A small motor spindle turns a diamond roll at 6,000 rpm to dress a grinding wheel. Design its shaft, with the front face of the front bearings as datum. Behind it lie two 30 × 55 × 13 bearings with a 14 mm spacer between them, a motor rotor of 25 mm bore from 65 to 135 mm, and two 20 × 42 × 12 bearings from 165 to 189 mm. Motor leads cross behind the shaft from 205 mm on. In front, a labyrinth cap with a 36.6 mm bore reaches to 20 mm, and the roll, 25 mm in bore and 30 wide, sits from 25 to 55 mm. Locknuts hold both bearing sets and the roll: M30 × 1.5, 10.5 mm wide, and M20 × 1, 9.5 mm wide. Peak torque is 2.4 N m. Oil mist surrounds the roll. The need is 40 a year.

True running decides this shaft; strength hardly matters. Even the 18.5 mm groove at the roll's thread would see only about 2 N/mm² from 2.4 N m.

From the collar at the datum the diameters step down toward the tail: 30 for the front bearings, 25 for the rotor, 20 for the rear bearings. Everything behind the collar therefore slides on from the tail. The bearing seats are 0.01 mm over size, and the rotor's 0.04, so that it grips without a key.

The collar is 36 mm, which leaves 0.3 mm all round in the cap's bore, and its front face locates the roll. The roll's seat is 24.99 mm and ends 1.5 mm inside the roll, so the nut presses on the roll.

It is turned from nitriding steel, nitrided, ground between centres and balanced. Undercuts at the four ground shoulders let the grinding wheel run out. At 202 mm the tail stops short of the leads.

CAD program (CadQuery, mm):

```python
"""Dresser shaft."""

import math
import cadquery as cq

UNDERCUT = 0.6
UNDERCUT_W = 3
LOCKNUTS = {20: (32, 9.5, 1), 30: (45, 10.5, 1.5)}  # KMFE: outside, width, pitch
SHRINK, SEAT_FIT = 0.06, 0.01  # interference: two thirds of the first for the rotor, the second for the bearings


class Spindle:
    """A motor spindle. Its datum is the front face of the front bearings, with Z out of the nose."""

    def __init__(self, front, rear, spacer, motor):
        self.front = front  # bearing: bore, outside, width
        self.rear = rear
        self.spacer = spacer
        self.motor = motor  # rotor bore, air gap, stator outside, length

    @property
    def seat(self):
        return -2 * self.front[2] - self.spacer

    @property
    def motor_z(self):
        return self.seat - 25 - self.motor[3], self.seat - 25

    @property
    def end(self):
        return self.motor_z[0] - 30

    @property
    def rear_seat(self):
        return self.end - 2 * self.rear[2]

    @property
    def collar(self):
        return min(round(1.2 * self.front[0]), 93)  # 36 here; the limit of 93 is for larger spindles

    @property
    def threads(self):
        """For the locknuts: diameter, from the free end, to the undercut."""
        return [(d, seat - max(least, LOCKNUTS[d][1] + 1), seat - 1) for d, seat, least in ((self.front[0], self.seat, 16), (self.rear[0], self.rear_seat, 13))]

    @property
    def seats(self):
        """Ground diameters of the shaft: rear pair, rotor, front pair."""
        return self.rear[0] + SEAT_FIT, self.motor[0] + SHRINK * 2 / 3, self.front[0] + SEAT_FIT


DRESSER = Spindle((30, 55, 13), (20, 42, 12), 14, (25, 38, 64, 70))
ROLL_Z = (25, 55)
ROLL_BORE = 25
ROLL_THREAD = (20, ROLL_Z[1] + 11, ROLL_Z[1] + 0.5)
CENTRE_HOLE = 6


def turned(start, *steps):
    """Revolved about Z from start. A step is (diameter, to), a cone (first diameter, last diameter, to)."""
    outline, z = [(0, start)], start
    for *d, to in steps:
        outline += [(d[0] / 2, z), (d[-1] / 2, to)]
        z = to
    outline = list(dict.fromkeys(outline + [(0, z)]))
    return cq.Workplane("XZ").polyline(outline).close().revolve(360, (0, 0, 0), (0, 1, 0))


def round_edges(body, *rims):
    """Each is (diameter, z) about Z."""
    return body.edges("%CIRCLE").filter(
        lambda e: any(abs(2 * e.radius() - d) + abs(e.Center().z - z) < 0.005 for d, z in rims))


def lead_in(body, size, *rims):
    return round_edges(body, *rims).chamfer(size)


def undercut(body, d, depth, z):
    """A groove round a shaft, in which a thread or a grinding wheel runs out."""
    ring = (cq.Workplane("XY", origin=(0, 0, min(z)))
            .circle(d / 2 + 0.2).circle(d / 2 - depth).extrude(max(z) - min(z)))
    return body.cut(ring)


def grinding_undercut(body, d, shoulder, way):
    """It lies on this side of the shoulder, and meets it in a radius."""
    body = undercut(body, d, UNDERCUT, (shoulder, shoulder + way * UNDERCUT_W))
    return round_edges(body, (d - 2 * UNDERCUT, shoulder)).fillet(UNDERCUT)


def thread_relief(body, d, start, end):
    pitch = LOCKNUTS[d][2]
    z = (end, end + math.copysign(2 * pitch, end - start))
    body = undercut(body, d, 0.75 * pitch, z)
    return round_edges(body, *[(d - 1.5 * pitch, side) for side in z]).fillet(UNDERCUT)


def thread_ends(body, d, start, end):
    """The chamfer at which a shaft's thread starts, and the undercut in which it ends."""
    body = lead_in(body, 0.65 * LOCKNUTS[d][2], (d, start))
    return thread_relief(body, d, start, end)


def centre_holes(body, low, high):
    for z, way in ((low, 1), (high, -1)):
        body = body.cut(turned(z, (CENTRE_HOLE, 0, z + way * CENTRE_HOLE / 2 / math.tan(math.radians(30)))))
    return body


def spindle_shaft(s, *nose):
    ((front, *front_thread), (rear, *rear_thread)), (rear_seat, rotor_seat, front_seat) = s.threads, s.seats
    body = turned(rear_thread[0], (rear, rear_thread[1]), (rear_seat, s.end), (rotor_seat, s.motor_z[1]), (front - 3, front_thread[0]),
                  (front - 3, front, front_thread[0] + 1.5), (front, front_thread[1]), (front_seat, 0), *nose)
    body = lead_in(body, 0.5, (rotor_seat, s.end))
    body = thread_relief(body, *s.threads[0])
    body = thread_ends(body, *s.threads[1])
    for d, shoulder in ((rear, s.end), (s.motor[0], s.motor_z[1]), (front, 0)):
        body = grinding_undercut(body, d, shoulder, -1)
    return body


d, end, start = ROLL_THREAD
part = spindle_shaft(DRESSER, (DRESSER.collar, ROLL_Z[0]), (ROLL_BORE - 0.01, start - 2), (d, end))
part = lead_in(part, 0.5, (ROLL_BORE - 0.01, start - 2))
part = thread_ends(part, *ROLL_THREAD)
part = grinding_undercut(part, ROLL_BORE, ROLL_Z[0], 1)
part = centre_holes(part, DRESSER.threads[1][1], end)

result = part
```
